To read a motor's angle, a glass code disc, 33 mm across with a 10 mm hole and 1 mm thick, must turn with the shaft at up to 5000 rpm and run truly in its own two bearings. Measured rearward from a shoulder on the shaft, a 7.97 mm stub with an M3 thread in its end is 10 mm long, the two 12 mm bore bearings fill 4.3 to 14.3 mm, and the disc lies at 17 to 18 mm. Ahead of the shoulder the 12 mm shaft has two flats, 8.95 mm apart and 2.3 mm long, in line with the magnet poles; the connecting piece must take its angle from them and come off with one screw, and 10,000 are needed a year.

The disc's line pattern has to run true to the bearings, so socket, journal and shoulder are turned in one chucking, and the disc's seat is then turned with the part held by its journal. Free-cutting brass suits that, and the loads are tiny.

The journal is 11.97 mm, which leaves a film of glue under the bearings' inner rings, and a shoulder stops them. An 18 mm flange backs the disc, and a 9.96 mm seat places it. The play in its 10 mm hole could still leave the lines 0.02 mm off centre, so the disc is centred under a microscope, with its index in line with the dogs, before its glue sets.

The 8 mm socket is 11 mm deep for a 10 mm stub. The hub therefore seats on the shaft's shoulder and not on the stub's end, and an M3 screw through the 3.4 mm hole pulls it tight.

A 9 mm slot milled across the mouth leaves two dogs, 2 mm long and about 1.5 mm thick. They straddle the flats with 0.05 mm of play and set the angle without a key or any adjustment here.

The part in CadQuery (millimetres):

```python
"""Encoder hub.

The part's z = 0 lies on the shaft's shoulder, and rearward is minus Z. Constants that end in _Z are measured from the motor's mounting face, 156 ahead of that shoulder.
"""

import cadquery as cq

GLUE_PLAY = 0.03
CLEAR = {2: 2.2, 3: 3.4, 4: 4.5}
FLANGE_T = 10
HOUSING_L = 134
JOINT_Z = -FLANGE_T - HOUSING_L
POST_L = 16
ENCODER_BEARING = (12, 21, 5, 14.9)
TETHER_Z = JOINT_Z - POST_L
TETHER_T = 0.3
ENCODER_Z = TETHER_Z - TETHER_T
CODE_DISC_Z, CODE_DISC = -174, (33, 10, 1)
HUB_END_Z, HUB_SOCKET, HUB_FLANGE = -174.5, 11, 18
DOG_L = 2
DOG_GAP = 9
STUB_D = 8
STUB_Z = -156


def profile(points):
    """Half a section as (radius, z), to revolve about Z."""
    return cq.Workplane("XZ").polyline(points).close()


def encoder_hub_profile():
    """From the tips of the dogs to the end that the screw clamps; it bears on the shaft's shoulder at z = 0."""
    journal, shoulder = (ENCODER_BEARING[0] - GLUE_PLAY) / 2, ENCODER_Z - 2 * ENCODER_BEARING[2] - STUB_Z
    disc, end, seat = CODE_DISC_Z + CODE_DISC[2] - STUB_Z, HUB_END_Z - STUB_Z, CODE_DISC[1] / 2 - 0.02
    return [(journal - 0.3, DOG_L), (journal, DOG_L - 0.3), (journal, shoulder), (journal + 1.2, shoulder), (journal + 1.2, disc + 1), (HUB_FLANGE / 2, disc + 1), (HUB_FLANGE / 2, disc), (seat, disc), (seat, end + 0.3), (seat - 0.3, end)]


def encoder_socket_bore():
    mouth = DOG_GAP / 2 - 0.1
    return [(mouth + 0.4, DOG_L), (mouth, DOG_L - 0.4), (mouth, 0.1), (STUB_D / 2, -0.3), (STUB_D / 2, -HUB_SOCKET)]


hub = profile([(0, DOG_L), *encoder_hub_profile(), (0, HUB_END_Z - STUB_Z)]).revolve(360, (0, 0, 0), (0, 1, 0))
socket = profile([(0, DOG_L), *encoder_socket_bore(), (0, -HUB_SOCKET)]).revolve(360, (0, 0, 0), (0, 1, 0))
dog_gap = cq.Workplane("XY").box(DOG_GAP, HUB_FLANGE, DOG_L, centered=(True, True, False))

result = (
    hub.faces("<Z").workplane(origin=(0, 0, 0)).hole(CLEAR[3])
    .cut(socket)
    .cut(dog_gap)
)
```
